- Middle gear in the drive of a floor robot's side brush: motor to brush about 20 to 1, two stages.
- Heights are from the gearbox floor; the lid is at 7.7 mm.
- It turns on a fixed steel pin of 2 mm.
- Motor pinion: brass, 12 teeth, module 0.5, profile shift +0.3, 15.5 mm from the pin, at 3.6 to 7.6 mm.
- Brush gear: acetal, 58 teeth, module 0.5, shift −0.3, 17.5 mm from the pin, at 0.6 to 4.2 mm.
- The brush turns at 250 rpm and takes up to 0.08 N m in a tangle. Grease is put in once, at assembly.
- 60,000 a year, two in each robot.

The centre distances settle the teeth: 15.5 mm calls for a wheel of 50, and 17.5 mm for a pinion of 12. The ratio is 50/12 × 58/12 = 20.1. The wheel's shift is −0.3 and the pinion's +0.3. That keeps the standard centres, and saves the 12 teeth from undercut.

Wheel and pinion are one moulding, so no joint has to carry the torque. I choose nylon because it runs against brass on one side and acetal on the other; acetal on acetal would wear faster.

At 0.08 N m the brush gear's teeth push with 5.5 N. Over 3.6 mm of width, with a form factor of 0.3, that is about 10 MPa.

The wheel is 2.8 mm wide and the pinion 4.5, together 7.3 mm, which leaves 0.4 mm of end play. A ring 1 mm deep in the wheel's face thins the web and sinks the gate. The bore is 2.1 mm.

The model, in build123d:

```python
"""Brush idler gear, drawn upside down: z = 0 is the wheel's face, which lies 0.2 mm under the lid, 7.5 mm above the gearbox floor; z points down to the floor."""

import math
from build123d import *

ADD = Mode.ADD
CUT = Mode.SUBTRACT
DRAFT = 0.6
PINION_TEETH = 12
SHIFT = 0.3
FINE = 0.5
BRUSH_IDLER_TEETH = 50


def polar(r, angle, centre=(0, 0)):
    return centre[0] + r * math.cos(math.radians(angle)), centre[1] + r * math.sin(math.radians(angle))


def discs(d, *centres):
    with BuildSketch() as sketch:
        with Locations(*[c[:2] for c in centres or [(0, 0)]]):
            Circle(d / 2)
    return sketch.sketch


def rise(sketch, z0, z1, mode=ADD, lean=DRAFT, on=Plane.XY, blend=0):
    """Extrudes a sketch from z0 to z1; it narrows on the way by the draft, and blend rounds its edges at z1."""
    way, solids = math.copysign(1, z1 - z0), []
    for face in sketch.faces():
        with BuildPart() as prism:
            extrude(face.moved(Location((0, 0, z0))), abs(z1 - z0), dir=(0, 0, way))
            if lean:
                walls = [f for f in prism.faces() if abs(f.normal_at().Z) < 0.5]
                draft(walls, Plane((0, 0, z0), z_dir=(0, 0, way)), lean)
            if blend:
                fillet(prism.edges().filter_by_position(Axis.Z, z1 - 0.01, z1 + 0.01), blend)
        solids.append(on * prism.part)
    add(solids, mode=mode, clean=False)


def bore(d, centres, z0, z1, on=Plane.XY):
    rise(discs(d, *centres), z0, z1, CUT, 0, on)


def gear(module, teeth, shift, phase=0):
    """Involute teeth of 20 degrees with a tooth at the angle phase; each gear gives 0.08 module of the backlash."""
    pitch, pressure = module * teeth / 2, math.radians(20)
    base, root, tip = pitch * math.cos(pressure), pitch - module * (1.25 - shift), pitch + module * (0.95 + shift)
    involute = lambda a: math.tan(a) - a
    thick = module * (math.pi / 2 + 2 * shift * math.tan(pressure) - 0.08)
    half = lambda r: math.degrees(thick / (2 * pitch) + involute(pressure) - involute(math.acos(min(base / r, 1))))
    low = base if base > root + 0.08 else root
    radii = [low, (low + tip) / 2, tip]
    step = 360 / teeth
    with BuildLine() as tooth:
        ThreePointArc(*[polar(r, -half(r)) for r in radii])
        Line(polar(tip, -half(tip)), polar(tip, half(tip)))
        ThreePointArc(*[polar(r, half(r)) for r in radii[::-1]])
        Polyline(*dict.fromkeys([polar(low, half(low)), polar(root, half(low)), polar(root, step - half(low)), polar(low, step - half(low))]))
    return Face(Wire([edge.rotate(Axis.Z, phase + k * step) for k in range(teeth) for edge in tooth.edges()]))


def pinion_teeth(module, phase=0):
    return gear(module, PINION_TEETH, SHIFT, phase)


def wheel_teeth(module, teeth, toward=180):
    """A wheel with a gap toward its pinion."""
    return gear(module, teeth, -SHIFT, toward + 180 / teeth)


teeth = BRUSH_IDLER_TEETH
wheel = (0, 2.8)
module = FINE
pinion = (2.8, 7.3)

with BuildPart() as both_gears:
    rise(wheel_teeth(FINE, teeth), *wheel, lean=0)
    rise(pinion_teeth(module), *pinion, lean=0)
    rise(discs(FINE * teeth - 5.5) - discs(7), wheel[0], wheel[0] + 1, CUT, 0)
    bore(2.1, [(0, 0)], -1, 20)

result = both_gears.part
```
